An autopilot measures motion, so the hum of a drone's rotors, 87 Hz in hover, must be kept from it. It rides on this plate, which floats on four hollow silicone balls.
- Autopilot: 44 x 70 x 15 mm, 35 g, flat underside, stuck down with tape.
- Balls: centres 58 mm apart across and 60 along, in line with the autopilot's middle. Each has a neck 5 mm across for a sheet 1.5 thick, and a head of 6.4 that is pulled through. Stiffness 0.45 N/mm each.
- The whole should resonate well below 60 Hz.
- Thirty are needed a year.

The balls come with the brief, so the plate's mass is the only thing left to choose here. With about 44 g on four balls of 0.45 N/mm, the resonance up and down is √(1,800 / 0.044) / 2π = 32 Hz. At 87 Hz that passes about a sixth of the hum. The plate itself adds only some 8 g.

Rocking about the autopilot's long axis rules those balls out. They stand 29 mm out and the inertia is some 12 kg mm², so on them it resonates at √(1,800 × 0.029² / 0.000012) / 2π = 57 Hz, which isn't well below 60 and passes nearly three quarters of any hum that rocks the plate. So softer balls of the same size, 0.2 N/mm each, are asked of the designer who chooses the balls. On these, rocking resonates at √(800 × 0.029² / 0.000012) / 2π = 38 Hz and passes under a quarter; up and down it is √(800 / 0.044) / 2π = 21 Hz, which passes about a fifteenth. They sag only half a millimetre under the 44 g, and their necks fit the same holes.

Its thickness follows from the balls' necks: 1.5 mm. Phenolic laminate comes in that gauge, is light and stiff enough for 35 g, and is routed without a tool.

The outline is 70 x 76 mm with 6 mm corners, which leaves 3.5 mm beside the 5 mm holes, enough to pull the heads through. A window of 28 x 46 mm saves weight and still leaves a ledge for the tape, 8 mm wide along the autopilot's sides and 12 at its ends.

The model, in build123d:

```python
"""Autopilot plate."""

from build123d import *

WINDOW_ROUND = 5
PLATE_T = 1.5
CORNERS = ((-1, -1), (-1, 1), (1, -1), (1, 1))
PILOT = (44, 70, 15)
PILOT_PLATE = (70, 76)
PILOT_DAMPERS = (58, 60)
BALL_NECK = 5


def grid(pitches, x=0, y=0):
    return [Vector(x + i * pitches[0] / 2, y + j * pitches[1] / 2) for i, j in CORNERS]


with BuildPart() as plate:
    with BuildSketch():
        RectangleRounded(*PILOT_PLATE, 6)
        RectangleRounded(PILOT[0] - 16, PILOT[1] - 24, WINDOW_ROUND, mode=Mode.SUBTRACT)
        with Locations(*grid(PILOT_DAMPERS)):
            Circle(BALL_NECK / 2, mode=Mode.SUBTRACT)
    extrude(amount=PLATE_T)

result = plate.part
```
